Lowers two sampling cups of a robot together by 18 mm. Datum: the lift screw's axis at the part's underside; y along the robot.
- Guide bushes, 8 mm outside, on rods at x ±34.
- Nut below, held by M3 screws at x ±16. The lift may stall with 120 N.
- Raised, the part comes within 0.7 mm of a bridge, from which an 11 mm collar and two screw heads hang, reaching x ±10.7.
- Cups at y ±47. Each hangs on three 4 mm shoulder screws with 6 mm springs, 16 mm from its centre at 90°, 210° and 330°, floats 6 mm and tilts by 4°. Its springs push up with 9 N at most; on an obstacle that uses up the float, the cup bears on the part itself and can carry the robot's weight, 40 N.
- Each cup's 12 × 10 mm motor rises through the part. Two 30.4 mm towers of the cup at y −47 rise past it, at x ±25, y −36.
- Limit switches above and below, at x 47.4, y ±2.9; hull wall at x 50.
- 200 a year.

Every load meets at the nut, so the part is a flat cross: a spine to the cups, a cross-arm to the rods and a wider hub between. It is milled from 6061-T6, 6 mm thick. Bush seats, spring seats and the shoulder screws' holes are cut from below in one set-up, which keeps rods and cups in line.

Stalled on its bushes, it carries 60 N on each side over 18 mm from nut screw to rod: 1,080 N mm. The hub's opening for collar and screw heads, 23 × 12.5 mm, leaves 9.5 mm of width there, so the stress is 19 MPa. The spine is 9 mm wide, and a cup's 9 N puts about 6 MPa in it at the hub. It is weakest at y −31, where a spring seat and its hole leave a section modulus of 17.3 mm³: there the 9 N, of which two springs' 6 N act 24 mm further out, give 8 MPa. A blocked cup's 40 N, at worst on its outer rim 59 mm beyond that seat, give 2,360 N mm and about 137 MPa, half of the alloy's yield strength of 276 MPa.

The shoulder screws pass 4.3 mm holes, whose play lets the cups tilt. The springs sit in seats 2.5 mm deep. Openings of 15 × 13 mm clear the motors when they tilt. The yokes round them are only 22 mm across, which leaves 1.1 mm to the towers. One arm runs on to x 49 and works both switches, 1 mm short of the wall.

The model, in build123d:

```python
"""Carriage."""

from functools import cache
from math import cos, radians, sin
from build123d import *

CLEARANCE = {1.6: 1.8, 2: 2.4, 2.5: 2.9, 3: 3.4, 4: 4.5}  # ISO 273 medium
COUNTERBORE = {3: 6.5}  # DIN 974-1, row 1
LEAD = 0.3  # lead-in chamfer of bores and shafts
SIDES = (1, -1)  # left, right
LIFT_Y = -16
CUP_Y = 47
ROD_X = 34
CUPS_Y = (LIFT_Y - CUP_Y, LIFT_Y + CUP_Y)
SPRING_R = 16
SPRING_SEAT = (6.6, 2.5)
SHOULDER = (4, 16)
CARRIAGE_T = 6
SPINE = 9
YOKE_D = 22
CROSS_ARM = 13
TRIP_X = 49
CARRIAGE_HUB, MOTOR_WAY, COLLAR_WAY = (12, 24, 11), (15, 13), (23, 12.5)
GUIDE_BUSH = (8, 10)
NUT_SCREW_X = 16


def turned(*corners):
    """A solid of revolution about Z through (radius, z) corners; a third size rounds its corner."""
    with BuildPart() as solid:
        with BuildSketch(Plane.XZ) as section:
            Polygon(*[c[:2] for c in corners], align=None)
            for r, z, blend in (c for c in corners if len(c) > 2):
                fillet(section.vertices().sort_by_distance((r, z))[0], blend)
        revolve(axis=Axis.Z)
    return solid.part


def drilled(d, depth, lead=0, point=False):
    """A hole down from z = 0, with a lead-in and a drill's point if asked."""
    mouth = [(d / 2 + lead, 0), (d / 2, -lead)] if lead else [(d / 2, 0)]
    return turned((0, 0), *mouth, (d / 2, -depth), (0, -depth - 0.3 * d * point))


def counterbored(d, seat, depth):
    r, top = CLEARANCE[d] / 2, COUNTERBORE[d] / 2
    return turned((0, 0), (top, 0), (top, -seat), (r, -seat), (r, -depth), (0, -depth))


def facing(at, way, across=None):
    """The place at a point whose z looks along way."""
    return Location(Plane(origin=at, x_dir=across, z_dir=way))


def cut(tool, points, way=(0, 0, 1)):
    """Takes a hole out of the part in hand at each point of a face that looks along way."""
    with Locations(*[facing(p, way) for p in points]):
        add(tool, mode=Mode.SUBTRACT)


def level(points, z):
    return [(x, y, z) for x, y in points]


def oblong(x0, x1, y0, y1, r=0, mode=Mode.ADD):
    """A rectangle between bounds, with rounded corners, in the sketch in hand."""
    with Locations(((x0 + x1) / 2, (y0 + y1) / 2)):
        RectangleRounded(x1 - x0, y1 - y0, r, mode=mode) if r else Rectangle(x1 - x0, y1 - y0, mode=mode)


def on_circle(r, count, start=0):
    return [(r * cos(a := radians(start + 360 * k / count)), r * sin(a)) for k in range(count)]


def round_inside(r):
    """Rounds all inside corners of the sketch in hand."""
    offset(amount=r)
    offset(amount=-r)


DOWN = (0, 0, -1)
NUT_HOLES, NUT_SCREW_SEAT = [(s * NUT_SCREW_X, 0) for s in SIDES], 3
SPINDLES = [(0, y - LIFT_Y) for y in CUPS_Y]
SPRING_HOLES = on_circle(SPRING_R, 3, 90)
HANGERS, HANGER_D = [(x, y + spindle) for _, spindle in SPINDLES for x, y in SPRING_HOLES], SHOULDER[0] + 0.3  # the play lets each cup tilt by 4 deg


def three_arms(r, width):
    """Three arms about the place in hand, in the sketch in hand."""
    with PolarLocations(r / 2, 3, 90):
        SlotCenterToCenter(r, width)


@cache
def make_carriage():
    """Rigid on the nut and the rods; each cup hangs from it on three shoulder screws, with springs that press the cup down, and the carriage's long arm works the limit switches."""
    inner, outer, half = CARRIAGE_HUB
    with BuildPart() as carriage:
        with BuildSketch():
            SlotCenterToCenter(2 * CUP_Y, SPINE, rotation=90)
            SlotCenterToCenter(2 * ROD_X, CROSS_ARM)
            oblong(0, TRIP_X, -SPINE / 2, SPINE / 2, 2)
            Polygon(*[(s * x, s * y) for s in SIDES for x, y in ((outer, CROSS_ARM / 2), (inner, half), (-inner, half), (-outer, CROSS_ARM / 2))], align=None)
            with Locations(*SPINDLES):
                Circle(YOKE_D / 2)
                three_arms(SPRING_R, SPINE)
            round_inside(3.2)
            RectangleRounded(*COLLAR_WAY, 3.2, mode=Mode.SUBTRACT)
            with Locations(*SPINDLES):
                RectangleRounded(*MOTOR_WAY, 2.6, mode=Mode.SUBTRACT)
        extrude(amount=CARRIAGE_T)
        cut(drilled(GUIDE_BUSH[0], CARRIAGE_T, LEAD), [(s * ROD_X, 0, 0) for s in SIDES], DOWN)
        cut(drilled(*SPRING_SEAT), level(HANGERS, 0), DOWN)
        cut(drilled(HANGER_D, CARRIAGE_T), level(HANGERS, 0), DOWN)
        cut(counterbored(3, NUT_SCREW_SEAT, CARRIAGE_T), level(NUT_HOLES, CARRIAGE_T))
    return carriage.part


result = make_carriage()
```
